Between the two arms of a prosthetic knee's yoke is an open bay that faces forward. It needs a soft filling piece, so that cloth and fingers don't catch in it and the knee looks round.

Measured from the knee axis, with the knee straight:

- Bay floor 17 mm up, cut away from 29 mm ahead on both sides of a nose 16 mm wide; back wall 26 mm ahead; side walls 38 mm apart, with rear corners of radius 5.5.
- The yoke's top is 37 mm up, and nothing may stand above it.
- The inside of a calf cover stands 55 mm ahead.
- The piece moves with the yoke, and carries no load but knocks.
- Sweat, rain and skin grease.
- Colour: dark blue.
- Needed: 1,500 a year.

NBR suits a piece that gets knocked and greasy, and its colour goes right through. I press it in a two-plate mould, which parts at the height where the form is fullest, so both halves release without an undercut.

Back and sides follow the bay. The width is 37.7 mm, which leaves 0.15 mm on each side for adhesive, and the rear corners are rounded to match. The bottom lies flat on the bay's floor and spans the gaps beside the nose, so about a third of it hangs free; there the glued sides and back hold the piece.

The front is the free surface. It bows from side to side and from top to bottom, and is fullest 23 mm above the axis, where it reaches 41.3 mm ahead. That is well short of the cover. From there it falls back toward the top and ends just under the yoke's upper face. The piece is solid: at about 15 mm deep it is small enough that hollowing would only complicate the mould.

CAD program (build123d, mm):

```python
"""Knee cap."""

import math
from build123d import *

def sin(degrees):
    return math.sin(math.radians(degrees))


def cos(degrees):
    return math.cos(math.radians(degrees))


def rect(a0, a1, b0, b1, radius=0):
    return [(a0, b0, radius), (a1, b0, radius), (a1, b1, radius), (a0, b1, radius)]


UP = (0, 0, 1)
OVAL_TURNS = range(0, 360, 18)
BOND_LINE = 0.15
HEAD_TOP_A = 37
YOKE_GAP = 19
NOSE_TOP = 17
NOSE_BACK = -26
NOSE_CORNER = 5.5
KNEE_CAP_ROWS = [(NOSE_TOP, -38, 2, -28, 28, 2.6), (19, -40.3, 4, -28, 28, 2.6), (23, -41.3, 4, -28, 28, 2.6), (28, -39.8, 3, -27, 27, 2.6), (33, -35, 1, -26, 26, 2.6), (36.5, -25, -2, -24, 24, 2.6)]


def corners(points, close):
    """Lines through points; a third number rounds that corner."""
    spots, edges, count = [Vector(p[0], p[1]) for p in points], [], len(points)
    ends = []
    for k, point in enumerate(points):
        here = spots[k]
        if len(point) < 3 or not point[2]:
            ends.append((here, here))
            continue
        before, after = (spots[k - 1] - here).normalized(), (spots[(k + 1) % count] - here).normalized()
        half = math.acos(before.dot(after)) / 2
        run = point[2] / math.tan(half)
        ends.append((here + before * run, here + after * run))
        edges.append(Edge.make_three_point_arc(ends[-1][0], here + (before + after).normalized() * (point[2] / math.sin(half) - point[2]), ends[-1][1]))
    for (_, a), (b, _) in zip(ends, ends[1:] + ends[:1] if close else ends[1:]):
        if (b - a).length > 1e-6:
            edges.append(Edge.make_line(a, b))
    return Wire.combine(edges)[0]


def outline(points, plane=Plane.XY):
    with BuildSketch(plane) as sketch:
        add(Face(corners(points, True)))
    return sketch.sketch


def upright(points, z0, z1, mode=Mode.ADD):
    """A plan outline (x, y), extruded from z0 to z1."""
    extrude(outline(points, Plane.XY.offset(z0)), z1 - z0, dir=UP, mode=mode)


def even(rows, count):
    """Rows at even steps, on curves that pass through the given ones and never overshoot them."""
    steps = [math.hypot(b[0] - a[0], max(abs(v - u) for u, v in zip(a[1:], b[1:]))) for a, b in zip(rows, rows[1:])]
    rates = [[(v - u) / h for u, v in zip(a, b)] for a, b, h in zip(rows, rows[1:], steps)]
    slopes = [rates[0], *([2 * p * q / (p + q) if p * q > 0 else 0 for p, q in zip(a, b)] for a, b in zip(rates, rates[1:])), rates[-1]]
    out = []
    for i in range(count):
        s, k = i * sum(steps) / (count - 1), 0
        while k < len(steps) - 1 and s > steps[k]:
            s, k = s - steps[k], k + 1
        t, h = s / steps[k], steps[k]
        out.append([(1 + 2 * t) * (1 - t) ** 2 * a + t * (1 - t) ** 2 * h * p + t * t * (3 - 2 * t) * b + t * t * (t - 1) * h * q
                    for a, b, p, q in zip(rows[k], rows[k + 1], slopes[k], slopes[k + 1])])
    return out


def on_oval(t, s, a0, a1, b0, b1, n):
    reach = (abs(cos(t)) ** n + abs(sin(t)) ** n) ** (-1 / n)
    return Vector((a0 + a1) / 2 + (a1 - a0) / 2 * reach * cos(t), (b0 + b1) / 2 + (b1 - b0) / 2 * reach * sin(t), s)


def loop(points):
    return Wire([Edge.make_spline(points, periodic=True, parameters=list(range(len(points) + 1)))])


def oval(*row):
    """A section between an ellipse (n = 2) and a rounded rectangle."""
    return loop([on_oval(t, *row) for t in OVAL_TURNS])


def flowing(rows, wall=0, start=None, end=None, shape=oval, plane=Plane.XY, count=24):
    """A smooth solid through rows. With a wall: the room inside it (negative: a layer over it), from start to end."""
    if wall:
        fine, inward = even(rows, 200), (1, -1, 1, -1, 0) if shape is oval else (1, 1, -1, -1, -1)
        slope = lambda a, b, i: min(abs(b[i] - a[i]) / (b[0] - a[0]), 2.2)
        rows = [(r[0], *(r[i] + way * wall * math.hypot(1, slope(a, b, i)) for i, way in enumerate(inward, 1))) for a, r, b in zip(fine[:1] + fine, fine, fine[1:] + fine[-1:])]
        rows = [(start, *next(r for r in rows if r[0] >= start)[1:]), *[r for r in rows if start + 1 < r[0] < end - 1][3:-3:4], (end, *[r for r in rows if r[0] <= end][-1][1:])]
    return Solid.make_loft([shape(*row).moved(plane.location) for row in even(rows, count)])


def cap_plan(play):
    return rect(-70, NOSE_BACK, play - YOKE_GAP, YOKE_GAP - play, NOSE_CORNER)


with BuildPart() as part:
    add(flowing(KNEE_CAP_ROWS, count=14))
    upright(cap_plan(BOND_LINE), 0, HEAD_TOP_A, Mode.INTERSECT)

result = part.part
```
